The leg of our walking toy is a hollow shell around a moving lever. You have the half that faces the other leg; 100,000 a year. Datum: the hip axis, on the leg's seam.

The lever is a bar 3.8 thick and 10 wide, from 2.7 to 6.5 inward, and leaves through the top. The shell must move with it. It has 7.3 mm holes at 13 and 55 down. The outer half has hollow 4.4 mm spigots, 1 high, there, for 2.3 mm tapping screws.

Two rods enter from the torso: 4 mm at the hip axis, which the leg turns on, and 2.5 mm at 11 back and 6 down. The second stays put while the leg swings 8 degrees each way. A link hangs from it inside the leg and leaves at the heel, where it is 14.8 wide.

Keep clear of the torso's hip, 9.2 inward and down to 22, its belt 7.8 up, and the foot's top 79 down. A foot may be pushed with 30 N.

The lever's two holes are the key: if the shell's screw tubes pass through them, the same two screws close the leg and lock it to the lever. The tubes are 7 mm outside at the seam and widen with their draft to 7.18 at the lever's far face, 0.12 under the holes. The screws go in from this side, where the other leg hides their heads.

I mould the half in ABS with 1.4 mm walls, parted on the seam so that it pulls straight inward. Joined with its partner it makes a closed tube, which stiffens the lever against a sideways push on the foot.

The hip rod gets a 4.4 mm hole. The second rod gets 6.6 mm, because the leg swings around it: at 12.5 mm from the hip it moves 12.5 x sin 8° = 1.7 mm each way, against 2.05 of room. A slot 10.2 mm wide lets the lever out at the top, and a notch at the heel clears the link.

The thigh's flat stays 8.5 mm from the seam, 0.7 clear of the torso. The hem ends 76 down.

The part in FreeCAD (millimetres):

```python
"""Right leg inner. x runs outward from the seam, y forward and z up from the floor; the hip axis, the brief's datum, is at y = 0, z = 103."""

import math
import FreeCAD as App
import Part
from FreeCAD import Vector

WALL = 1.4
LEG_WALL = WALL
DRAFT = math.tan(math.radians(1))
CORE_DRAFT = math.tan(math.radians(0.7))
HIP_Z = 103
LINK_Y, LINK_DROP = -11, 6  # the levelling link's pivots, from the hip's and the ankle's
LINK_Z = HIP_Z - LINK_DROP
CLEAR_D, WELL_D = 2.6, 4.6
TUBE_D, SPIGOT_D, SPIGOT_H = 7, 4.4, 1
SEAT = SPIGOT_H + WALL  # a screw's head bears so far from the seam
BELT_Z = 110.8
RELIEF = 0.8
SHIN_Z = 27
SHIN = [[(SHIN_Z - 2, -17.5, 17.5, -17.8, 16, 2.8), (28.5, -19.4, 19.4, -20, 18, 2.8), (32, -19.8, 19.8, -20.6, 18.6, 2.8),
         (35, -19.3, 19.3, -20.4, 18.4, 2.8)],
        [(36.3, -17.6, 17.6, -20, 18, 2.7), (42, -15, 15, -18.9, 17.3, 2.6), (48, -13.2, 13.2, -17.7, 16.5, 2.6), (56, -12.2, 12.2, -16.2, 15.5, 2.8),
         (67, -10.6, 10.6, -14.8, 14, 3)]]
CALF_Z = 48
CALF = [(0, 14.5, 12.1), (10.5, 14, 11.8), (14.6, 12.5, 11.5), (17.1, 10.4, 10.3), (17.6, 9.5, 9.5), (19, 7.4, 7.4),
        (19.7, 4, 4)]  # x, half depth, half height
CALF_SCALES = [[(16.4, 59), (16.9, 53), (16.3, 48), (14, 44), (9, 40.5)], [(15.7, 58.4), (16.3, 54.5), (15.2, 51.5), (13.2, 49), (8, 45.5)]]  # x, z
SCALE_H = 0.45  # each scale lies so much over the last
KNEE_PAD = [(0, 9, 8), (12.8, 8.4, 7.4), (14.3, 7.4, 6.6), (14.8, 5.5, 5)]
KNEE_PAD_Z = 64.5
KNEE_DISC_Z = 78.8
KNEE_DISC = [(-1, 10.4), (13.8, 10), (15.6, 8.6), (16.7, 5.5), (17.2, 0)]
THIGH = [(-8.5, -16, 12, 69, 109, 2.6), (-7.6, -17.2, 13.2, 68, 109.8, 2.6), (0, -17.6, 13.6, 67.6, 110, 2.6), (7.6, -17.2, 13.2, 68, 109.8, 2.6),
         (9.3, -14.8, 11.4, 70, 109.5, 2.6)]
THIGH_PLATE = [(78, -4, 11.2, -12.5, 9.5, 5), (91, -4, 11.4, -12.5, 9.5, 5), (101, -4, 9.9, -11.5, 8.5, 5), (105, -4, 9.6, -8.5, 6, 5)]
HAM = [[(59.5, -11.4, 11.4, -14.8, 14.3, 4), (62, -12.2, 12.2, -16.3, 16, 4), (71, -12.3, 12.3, -18, 17.4, 4)], [(83, -7.6, 7.6, -19.2, 16.4, 5)],
       [(85.2, -5.9, 5.9, -17.8, 14.4, 5)]]
HAM_PLATE = [(4.8, 82.4), (10.4, 71.3), (10.2, 62.6)]
KNEE_BLOCK = [(-9, 53.4), (-18.6, 53.4), (-21, 56), (-21, 62), (-18.8, 64.4), (-9, 64.4)]  # y, z
KNEE_BLOCK_X = 5.3
CALF_GROOVES = [(48, -17.7, 0.5), (38, -19.7, 0.7)]  # z, the skin's y there, depth
HEEL_NOTCH = (7.6, 28.6)
ROD_D = 4
BAR_W = 10
LEVER_X = -6.5  # the leg lever's inner face, from the leg's seam
LEG_SCREWS = [(0, 90), (0, CALF_Z)]


def spot(along, t, a, b):
    """The point at t along an axis, with a and b on the other two axes in the order x, y, z."""
    return Vector(*{"x": (t, a, b), "y": (a, t, b), "z": (a, b, t)}[along])


def oval(along, t, a0, a1, b0, b1, fullness):
    """A smooth closed section. It is widest on the seam, where it crosses one."""
    p = 1 - 0.134 * (2 / fullness) ** 2.4
    reach = (4 + 2 * p) / 6
    q = (48 * reach * 2 ** (-1 / fullness) - 1) / 23 - p
    quarter = [(p, q), (q, p), (0, 1)]
    unit = [(u * c - v * s, u * s + v * c) for c, s in ((1, 0), (0, 1), (-1, 0), (0, -1)) for u, v in quarter]

    def across(u, lo, hi):
        mid = 0 if lo < -2.5 and hi > 2.5 else (lo + hi) / 2
        return mid + u / reach * (hi - mid if u > 0 else mid - lo)

    poles = [spot(along, t, across(u, a0, a1), across(v, b0, b1)) for u, v in unit]
    edges = []
    for first in (0, 3, 6, 9):
        a, b, *between, c, d = [poles[(first + k) % 12] for k in range(-1, 5)]
        start, end = (a + b * 4 + between[0]) * (1 / 6), (between[-1] + c * 4 + d) * (1 / 6)
        net = [start, (b * 2 + between[0]) * (1 / 3), *between, (between[-1] + c * 2) * (1 / 3), end]
        curve = Part.BSplineCurve()
        curve.buildFromPolesMultsKnots(net, [4, 1, 1, 4], [0, 1, 2, 3], False, 3)
        edges.append(curve.toShape())
    return Part.Wire(edges)


def ruled_face(a, b):
    """The face that runs straight from one edge of an oval to that of another."""
    surface = Part.BSplineSurface()
    surface.buildFromPolesMultsKnots([a.Curve.getPoles(), b.Curve.getPoles()], [2, 2], [4, 1, 1, 4], [0, 1], [0, 1, 2, 3],
                                     False, False, 1, 3)
    return surface.toShape()


def eased(rows, count):
    """Rows at even steps on curves that pass through the given ones without overshoot."""
    steps = [math.hypot(b[0] - a[0], max(abs(v - u) for u, v in zip(a[1:5], b[1:5]))) for a, b in zip(rows, rows[1:])]
    rates = [[(v - u) / h for u, v in zip(a, b)] for a, b, h in zip(rows, rows[1:], steps)]
    slopes = [rates[0], *([2 * p * q / (p + q) if p * q > 0 else 0 for p, q in zip(a, b)] for a, b in zip(rates, rates[1:])), rates[-1]]
    run, out = [0], []
    for h in steps:
        run.append(run[-1] + h)
    for i in range(count):
        s = run[-1] * i / (count - 1)
        k = min(sum(r <= s for r in run), len(steps)) - 1
        t, h = (s - run[k]) / steps[k], steps[k]
        out.append(tuple((1 + 2 * t) * (1 - t) ** 2 * a + t * (1 - t) ** 2 * h * p + t * t * (3 - 2 * t) * b + t * t * (t - 1) * h * q
                         for a, b, p, q in zip(rows[k], rows[k + 1], slopes[k], slopes[k + 1])))
    return out


def as_runs(rows):
    return rows if isinstance(rows[0], list) else [rows]


def inner(rows, wall):
    """The rows of the room that a wall leaves inside a body."""
    fine = eased([row for run in as_runs(rows) for row in run], 160)
    first, last, out = fine[0][0] + wall, fine[-1][0] - wall, []
    for i in range(41):
        t = first + (last - first) * (1 - math.cos(math.pi * i / 40)) / 2
        near = [(r, math.sqrt(wall ** 2 - (r[0] - t) ** 2)) for r in fine if abs(r[0] - t) < wall]
        a0, b0 = (max(r[k] + d for r, d in near) for k in (1, 3))
        a1, b1 = (min(r[k] - d for r, d in near) for k in (2, 4))
        if min(a1 - a0, b1 - b0) > 2:
            out.append((t, a0, a1, b0, b1, near[len(near) // 2][0][5]))
    return out


def grown(rows, by):
    """The rows of a body that stands so much proud of another."""
    return [[(t, a0 - by, a1 + by, b0 - by, b1 + by, n) for t, a0, a1, b0, b1, n in run] for run in as_runs(rows)]


def lining(runs, wall):
    """The rows of the room inside a body of straight runs."""
    low, high = runs[0][0][0] + wall, runs[-1][-1][0] - wall
    return [[(min(max(t, low), high), *rest) for t, *rest in run] for run in grown(runs, -wall)]


def body(rows, along="z", pull="y"):
    """A smooth solid through rows; a list of lists of rows has a crease between the lists. Its ends have draft along the pull, if it has one."""
    runs = [eased(run, 12 if len(run) < 6 else 16) if len(run) > 2 else run for run in as_runs(rows)]
    if pull:
        def ridge(row, way):
            t, *spans, n = row
            k = 2 * "xyz".replace(along, "").index(pull)
            lo, hi = spans[k:k + 2]
            mid = (lo + hi) / 2 * (lo > -2.5 or hi < 2.5)
            spans = [v + by for v, by in zip(spans, (1.2, -1.2, 1.2, -1.2))]
            spans[k:k + 2] = mid - 0.5, mid + 0.5
            return [(t + way * DRAFT * (hi - lo) / 2, *spans, n)]

        runs = [ridge(runs[0][0], -1), *runs, ridge(runs[-1][-1], 1)]
    wires = [[oval(along, *row) for row in run] for run in runs]
    straight = [run for run in wires if len(run) == 2] + [[a[-1], b[0]] for a, b in zip(wires, wires[1:])]
    faces = [face for run in wires if len(run) > 2 for face in Part.makeLoft(run, False, False, False, 8).Faces]
    faces += [ruled_face(*edges) for a, b in straight for edges in zip(a.Edges, b.Edges)]
    sewn = Part.Compound(faces + [Part.Face(wires[0][0]), Part.Face(wires[-1][-1])])
    sewn.sewShape()
    return Part.Solid(sewn.Shells[0])


def barrel(profile, y, z, fullness, wall=0):
    """An oval barrel across the leg, the same on both sides of the seam; profile: x, half depth, half height."""
    half = [(x - wall * (x > 0), d - wall, h - wall) for x, d, h in profile]
    rows = [(-x, d, h) for x, d, h in half[:0:-1]] + half
    return body([[(x, y - d, y + d, z - h, z + h, fullness)] for x, d, h in rows], "x", pull=None)


def both(half):
    """A symmetric outline from its right half."""
    return [*half, *((-a, b) for a, b in reversed(half))]


def flipped(points):
    return [(-a, b) for a, b in reversed(points)]


def inset(points, by):
    """The outline whose sides lie so much further in."""
    turn = math.copysign(1, sum(a[0] * b[1] - a[1] * b[0] for a, b in zip(points, points[1:] + points[:1])))
    out = []
    for before, here, after in zip(points[-1:] + points[:-1], points, points[1:] + points[:1]):
        u, v = (Vector(*here) - Vector(*before)).normalize(), (Vector(*after) - Vector(*here)).normalize()
        shift = Vector(-u.y - v.y, u.x + v.x) * (turn * by / (1 + u.dot(v)))
        out.append((here[0] + shift.x, here[1] + shift.y))
    return out


def polygon(points):
    """A closed wire with straight sides."""
    return Part.Wire([Part.makeLine(a, b) for a, b in zip(points, points[1:] + points[:1])])


def slab(points, along, *levels):
    """An outline drawn along an axis; each level is a place, or (place, inset)."""
    levels = [level if isinstance(level, tuple) else (level, 0) for level in levels]
    return Part.makeLoft([polygon([spot(along, t, a, b) for a, b in inset(points, by)]) for t, by in levels], True, True)


def drafted(points, along, wide, narrow, draft=DRAFT):
    """An outline that has its size at one place and tapers toward another."""
    return slab(points, along, wide, (narrow, abs(wide - narrow) * draft))


def flared(points, along, narrow, wide, draft=DRAFT):
    """An outline that has its size at one place and widens toward another."""
    return drafted(points, along, narrow, wide, -draft)


def rect(a0, a1, b0, b1):
    return [(a0, b0), (a1, b0), (a1, b1), (a0, b1)]


def ring(section, along, a=0, b=0):
    """A closed section of (place along the axis, radius), revolved about the axis through a, b."""
    face = Part.Face(polygon([spot(along, t, a + r * 0.6, b + r * 0.8) for t, r in section]))
    return face.revolve(spot(along, 0, a, b), spot(along, 1, 0, 0), 360)


def turned(profile, along, a=0, b=0):
    """A round body that is solid up to its axis."""
    first, last = profile[0], profile[-1]
    return ring([(first[0], 0)] * (first[1] > 0) + list(profile) + [(last[0], 0)] * (last[1] > 0), along, a, b)


def plate(rows, height, points, way, past=3):
    """A bevelled plate of that outline (x, z) that stands proud of a body's front (way 1) or back (-1)."""
    fine = eased([row for run in as_runs(rows) for row in run], 120)

    def depth(x, z):
        _, x0, x1, y0, y1, n = min(fine, key=lambda row: abs(row[0] - z))
        return (y1 if way > 0 else -y0) * max(1 - abs((2 * x - x0 - x1) / (x1 - x0)) ** n, 0) ** (1 / n)

    steps = [math.ceil(math.dist(a, b) / 8) for a, b in zip(points, points[1:] + points[:1])]

    def divided(by):
        corners = inset(points, by)
        return [(a[0] + (b[0] - a[0]) * k / n, a[1] + (b[1] - a[1]) * k / n)
                for a, b, n in zip(corners, corners[1:] + corners[:1], steps) for k in range(n)]

    depths, under, over = [depth(*p) for p in divided(0)], 0.8, height + 0.6
    rims = [(-under - 0.2, [-past] * len(depths)), (-under, [max(d - under, 0.5 - past) for d in depths]),
            (over, [max(d, 1 - past) + over for d in depths]), (over + 0.3, [45] * len(depths))]
    wires = [polygon([Vector(x, way * y, z) for (x, z), y in zip(divided(by * 0.85), ys)]) for by, ys in rims]
    return body(grown(rows, height), pull=None).common(Part.makeLoft(wires, True, True))


def well(along, a, b, way, seat=SEAT):
    return turned([(way * 0.5, CLEAR_D / 2), (way * seat, CLEAR_D / 2 + seat * CORE_DRAFT), (way * seat, WELL_D / 2),
                   (way * 40, WELL_D / 2 + 40 * CORE_DRAFT)], along, a, b)


def well_tube(along, a, b, way):
    socket = SPIGOT_D / 2 + 0.1
    return ring([(-way, socket), (-way, TUBE_D / 2), (way * 40, TUBE_D / 2 + 40 * CORE_DRAFT), (way * 40, 0), (way * SPIGOT_H, 0),
                 (way * SPIGOT_H, socket)], along, a, b)


def knee_block(wall=0):
    x = KNEE_BLOCK_X - wall
    return slab(inset(KNEE_BLOCK, wall), "x", (-x, 1.8 - wall * 0.7), (-x + 2 - wall * 0.7, 0.08), 0, (x - 2 + wall * 0.7, 0.08),
                (x, 1.8 - wall * 0.7))


def leg_skin():
    skin = body(SHIN, pull=None)
    skin = skin.fuse(barrel(CALF, -1, CALF_Z, 2.3))
    for k, edge in enumerate(CALF_SCALES, 1):
        raised = barrel([(x, d + k * SCALE_H, h + k * 0.1) for x, d, h in CALF[:4]], -1, CALF_Z, 2.3)
        scale = slab([(0, edge[0][1] + 0.4), *edge, (0, edge[-1][1] - 3), *flipped(edge)], "y", -20, 20)
        skin = skin.fuse(raised.common(scale))
    skin = skin.fuse(barrel(KNEE_PAD, -1, KNEE_PAD_Z, 3.5))
    skin = skin.fuse(body(HAM, pull="x"))
    skin = skin.fuse([plate(HAM, RELIEF, both(HAM_PLATE), way, -6) for way in (-1, 1)])
    skin = skin.fuse(body([[row] for row in THIGH], "x", pull=None))
    skin = skin.fuse(body(THIGH_PLATE, pull="x"))
    skin = skin.fuse(turned(KNEE_DISC, "x", -1, KNEE_DISC_Z))
    skin = skin.fuse(knee_block())
    skin = skin.cut([turned([(-14, 1.3), (0, 1.1), (14, 1.3)], "x", y - 1.1 + depth, z) for z, y, depth in CALF_GROOVES])
    return skin.cut(slab(both([(25, SHIN_Z + 25 * CORE_DRAFT), (25, 20)]) + [(0, SHIN_Z)], "y", -25, 25))


def leg_room():
    room = body([[row] for row in inner(SHIN, LEG_WALL)[::3]], pull=None)
    room = room.fuse(barrel([CALF[k] for k in (0, 1, 2, 3, 5)], -1, CALF_Z, 2.3, LEG_WALL))
    room = room.fuse(barrel(KNEE_PAD[:2] + KNEE_PAD[3:], -1, KNEE_PAD_Z, 3.5, LEG_WALL))
    room = room.fuse(body(lining(HAM, LEG_WALL), pull="x"))
    room = room.fuse(body(lining([[row] for row in THIGH_PLATE[:3]], LEG_WALL), pull="x"))
    room = room.fuse(body([[(row[0] - math.copysign(LEG_WALL, row[0]) * (row[0] != 0), *grown([row], -LEG_WALL)[0][0][1:])]
                           for row in THIGH], "x", pull=None))
    room = room.fuse(turned([(x - LEG_WALL * (x > 0), r - LEG_WALL) for x, r in KNEE_DISC[:4]], "x", -1, KNEE_DISC_Z))
    room = room.fuse(drafted(rect(-5, 3, 68, 73), "x", 8, 12.2))  # opens the knee pad's room into the disc's
    room = room.fuse(knee_block(LEG_WALL))
    half, top = HEEL_NOTCH
    return room.fuse(slab(both([(half, top), (half, SHIN_Z - 3)]) + [(0, top + half * DRAFT)], "y", -25, -12))


def leg_outer():
    outer = leg_skin().cut(Part.makeBox(300, 600, 600, Vector(0, -300, -300)))
    outer = outer.cut([well("x", y, z, -1) for y, z in LEG_SCREWS])
    return outer.cut([Part.makeCylinder((ROD_D + 0.4) / 2, 7, Vector(-12, 0, HIP_Z), Vector(1, 0, 0)),
                      Part.makeCylinder(6.6 / 2, 7, Vector(-12, LINK_Y, LINK_Z), Vector(1, 0, 0))])


def leg_hollow():
    hollow = leg_room().cut([well_tube("x", y, z, -1) for y, z in LEG_SCREWS])
    return hollow.fuse(flared(rect(-BAR_W / 2 - 0.1, BAR_W / 2 + 0.1, HIP_Z + 2, BELT_Z + 1), "x", LEVER_X - 0.1, 1, draft=CORE_DRAFT))


def make_right_leg_inner():
    return leg_outer().cut(leg_hollow()).removeSplitter()


result = make_right_leg_inner()
Part.show(result)
```
